Background: electric actuators on a lifting machine end in eyes, and a pin joins each eye to a welded fork.

Requirements:
- Eye: 20 mm bore, 30 mm wide.
- Fork: two plates with 20 mm holes, inner faces 32 mm apart and outer faces 52 mm apart. Welding and paint make that last size vary.
- Highest load: 16 kN across the pin, both ways, where both plates are 10 mm thick.
- It swings slowly, out of doors.
- It must go in from one side and come out again with hand tools. Bought shim rings (20 × 28 mm, 2 mm pack) and a standard 20 mm shaft circlip are available.
- 400 a year, four to a machine.

Bending decides the steel. Each plate takes 8 kN about 13.5 mm from where half the eye's load acts, so the pin sees 108 N m. On 19.9 mm diameter that is 108,000 / 774 = 140 MPa, reversing. 42CrMo4 bears that with room and resists wear; plain shear is only 26 MPa.

The pin is turned from bar and zinc plated. The shank is 0.1 mm under the 20 mm holes so that it goes in by hand. A head 30 mm across and 5 mm thick stops it on one side.

On the other side a circlip groove, 19 mm in diameter and 1.3 mm wide, starts 54.3 mm from the head. That is the 52 mm fork, a 2 mm shim pack and 0.3 mm of end play. A thinner or thicker pack takes up the fork's spread. Past the groove, 3 mm of shank backs the ring, and a 1 mm chamfer on its end leads the pin in.

The part in build123d (millimetres):

```python
"""Eye pin."""

from build123d import *

ADD = Mode.ADD
CIRCLIPS = {20: (19, 2.6, 4), 25: (23.9, 3, 4.4)}  # DIN 471: groove, back, lug
CLIP_SLOT = 1.3
SHIM_PACK = 2
LINK_PIN = 20
PIN_PLAY, END_PLAY, PIN_HEAD, PIN_TAIL = 0.1, 0.3, 5, 3
EYE_JAW = 16  # half the gap of a fork round an eye
HEAVY = 10
EYE_GRIP = 2 * (EYE_JAW + HEAVY)


def figure(corners):
    """A flat face through corners (x, y); a third number rounds that corner."""
    face = Face(Wire.make_polygon([c[:2] for c in corners]))
    for c in corners:
        if len(c) > 2 and c[2]:
            face = face.fillet_2d(c[2], [face.vertices().sort_by_distance((c[0], c[1], 0))[0]])
    return face if face.normal_at().Z > 0 else -face


def turned(profile, mode=ADD):
    """Revolves the section (radius, z) about z."""
    add(Solid.revolve(Plane.XZ * figure(profile), 360, Axis.Z), mode=mode)


def pin_profile(d, grip):
    """Headed pin with a DIN 471 groove; its play comes off the shank."""
    r, head, groove, z = (d - PIN_PLAY) / 2, d / 2 + PIN_HEAD, CIRCLIPS[d][0] / 2, -grip - SHIM_PACK - END_PLAY
    end = z - CLIP_SLOT - PIN_TAIL
    return [(0, end), (r - 1, end), (r, end + 1), (r, z - CLIP_SLOT), (groove, z - CLIP_SLOT), (groove, z), (r, z), (r, 0), (head, 0), (head, PIN_HEAD - 1), (head - 1, PIN_HEAD), (0, PIN_HEAD)]


with BuildPart() as part:
    turned(pin_profile(LINK_PIN, EYE_GRIP))

result = part.part
```
